- Holds a small camera beside a robot's wrist, looking forward past the palm at the gripper's jaws.
- Datum: the gripper's roll axis.
- Mounts on a flat face 22 mm from that axis. The face has two M4 threads, 17 mm to one side of the axis and 24 mm apart along it.
- Camera: 19 mm round, 32 mm long, 26 g. Its line of sight runs parallel to the axis, 64 mm out from it square to that face, and in line with the two threads. It is bedded in silicone and must push out for replacement.
- The palm turns about the roll axis ahead of the camera, and sweeps a circle of 45 mm radius. It is 80 mm wide and 36 mm thick, and ends 260 mm ahead of the lens. The jaws grip on the axis, 354 mm ahead of the lens.
- The arm is knocked against door frames and furniture, and works in rain. The robot weighs 55 kg and drives at up to 0.6 m/s.
- One per robot, 40 a year.

Knocks decide this part, not the 26 g camera. I mill it in one piece from 6061-T6, since a bent sheet bracket would be knocked out of aim more easily.

A ring of 26 mm outside diameter holds the camera in a 19.1 mm bore, with a wall of about 3.5 mm. It is 12 mm deep, enough to keep the camera straight, and leaves 20 mm of the body free to push on. From the ring the arm widens to the foot's full 44 mm, since a knock bends it hardest at its root.

The foot covers the face's full 44 mm and takes four M4 screws, two on each side of the axis. A 10 mm wide foot on the face's two threads alone is too weak sideways. Its screws stand in one line, and it reaches only 5 mm beyond them. Clamped with about 2.5 kN each, they hold 2 × 2500 × 5 = 25,000 Nmm, which is a knock of about 600 N at the camera, 42 mm from the face. The robot, stopped within 10 mm, knocks with about ½ × 55 × 0.6² / 0.01 = 990 N. With the second pair 39 mm from the edge that it tips on, the wide foot holds 2 × 2500 × (5 + 39) = 220,000 Nmm against tipping, or about 5,200 N. It slides sooner, by the play in its screw holes, at about 0.2 × 4 × 2500 = 2,000 N with a friction of 0.2, which is still twice the robot's knock. The second pair needs new threads, so I ask the designer of the housing that has the face for two more M4 threads, 8 mm deep, 17 mm to the other side of the axis and level with the first two.

The foot is 6 mm thick and 34 mm long along the roll axis. Its four M4 screws stand clear of the arm, two in front and two behind, where a key reaches them before the camera goes in. The camera's body stays about 57 mm from the roll axis, outside the palm's 45 mm, so the palm never crosses the line straight ahead of the lens. The jaws grip on the axis, though, and the view of that point slants in to 66 × 94 / 354 = 17.5 mm from the axis where the palm ends. With its 80 mm broad side toward the camera the palm reaches 18 mm, and the front half of the jaws shows over its edge. With its 36 mm narrow side there it reaches 40 mm and hides the grip, so the operator must turn the broad side to the camera to see it. It is black anodised against the weather.

The part in FreeCAD (millimetres):

```python
"""Camera arm."""

import math
import FreeCAD as App
import Part
from FreeCAD import Vector

CAMERA_D = 19
ROLL_HALF = 22
CLAW_CAMERA = (17, -64)
CAMERA_ARM_T = 12
CAMERA_ARM_FOOT = 6
CAMERA_ARM_SCREW = 12
CLEAR = {2: 2.4, 2.5: 2.9, 3: 3.4, 4: 4.5, 5: 5.5, 6: 6.6, 8: 9}
PY = Vector(0, 1, 0)
PZ = Vector(0, 0, 1)


def polar(r, angle, about=(0, 0)):
    return about[0] + r * math.cos(math.radians(angle)), about[1] + r * math.sin(math.radians(angle))


def heading(a, b):
    return math.degrees(math.atan2(b[1] - a[1], b[0] - a[0]))


def tangent(a, b):
    """The outward direction of the straight from circle a to circle b, going anticlockwise."""
    return heading(a, b) - math.degrees(math.acos((a[2] - b[2]) / math.dist(a[:2], b[:2])))


(x, y), foot, half = CLAW_CAMERA, -ROLL_HALF - CAMERA_ARM_FOOT, CAMERA_ARM_T / 2

# widest at its root, where a knock bends it hardest
claw = (x, y, 13)
start = tangent((-ROLL_HALF, foot, 0), claw)
turn = (tangent(claw, (ROLL_HALF, -ROLL_HALF, 0)) - start) % 360
stops = [Vector(*polar(claw[2], start + turn * f, claw), -half) for f in (0, 0.5, 1)]
root = Part.makePolygon([
    stops[2],
    Vector(ROLL_HALF, -ROLL_HALF, -half),
    Vector(-ROLL_HALF, -ROLL_HALF, -half),
    Vector(-ROLL_HALF, foot, -half),
    stops[0],
])
profile = Part.Wire([Part.Arc(*stops).toShape()] + root.Edges)
arm = Part.Face(profile).extrude(PZ * CAMERA_ARM_T)

plate = Part.makeBox(
    2 * ROLL_HALF, CAMERA_ARM_FOOT, 2 * (CAMERA_ARM_SCREW + 5),
    Vector(-ROLL_HALF, foot, -CAMERA_ARM_SCREW - 5),
)
arm = arm.fuse(plate).removeSplitter()

holes = [Part.makeCylinder((CAMERA_D + 0.1) / 2, CAMERA_ARM_T, Vector(x, y, -half), PZ)]
# the pair at -x keeps the foot from tipping sideways
for hand in (-1, 1):
    for k in (-1, 1):
        holes.append(Part.makeCylinder(CLEAR[4] / 2, CAMERA_ARM_FOOT, Vector(hand * x, foot, k * CAMERA_ARM_SCREW), PY))

result = arm.cut(holes)
Part.show(result)
```
